- Closes the lower end of a shock absorber in a prosthetic foot, keeps grit out and keeps a plastic liner in.
- Datum: the housing's lower end face, height upward into the bore.
- Bore: 31 mm, with a groove 1.6 mm wide and 0.4 mm deep, centred at 2 mm height.
- The liner's rim stands at 3.5 mm height, out to 15.2 mm radius.
- At full stroke a washer of 13.9 mm radius comes down to 1.7 mm height.
- Air must pass at every step through a stick-on membrane, 10 mm across and 0.2 mm thick.
- The workshop must get it out with a simple hook and put it back by hand.
- Rain, sweat, road dust. 2,000 a year.

The space is what decides the shape. Below the washer's lowest point there are 1.7 mm, so the floor is 1.1 mm thick, and with the membrane on it 0.4 mm stay free. The skirt is also about 1.1 mm thick, which lets the washer's tips pass inside it. It rises to 3.4 mm, just under the liner's rim, and holds it.

A bead stands 0.35 mm proud of the bore and snaps into the groove. To pass the bore it must shrink by 0.35 / 15.5 = 2.3%, which polyurethane of 60 Shore D does many times over. The forces to push it in and to hook it out are to be tested.

The 3 mm vent in the middle lets the stroke breathe and takes the hook. The membrane comes off then and is renewed. The mould parts at the crest of the bead, so no slide is needed.

The model, in build123d:

```python
"""Plug."""

from build123d import *

PLUG_D, PLUG_H, PLUG_WALL, PLUG_BEAD, PLUG_BEAD_AT, PLUG_BEAD_W, PLUG_VENT = 31, 3.4, 1.1, 0.35, 2, 1.6, 3
POCKET_PLAY = 0.1

r, half = (PLUG_D - POCKET_PLAY) / 2, PLUG_BEAD_W / 2
with BuildPart() as plug:
    with BuildSketch(Plane.XZ):
        Polygon((PLUG_VENT / 2, 0), (r, 0), (r, PLUG_BEAD_AT - half), (PLUG_D / 2 + PLUG_BEAD, PLUG_BEAD_AT - half + 0.1), (PLUG_D / 2 + PLUG_BEAD, PLUG_BEAD_AT - 0.2),
                (r, PLUG_BEAD_AT + half), (r - 0.2, PLUG_H), (r - PLUG_WALL, PLUG_H), (r - PLUG_WALL - 0.1, PLUG_WALL), (PLUG_VENT / 2, PLUG_WALL), align=None)
    revolve(axis=Axis.Z)

result = plug.part
```
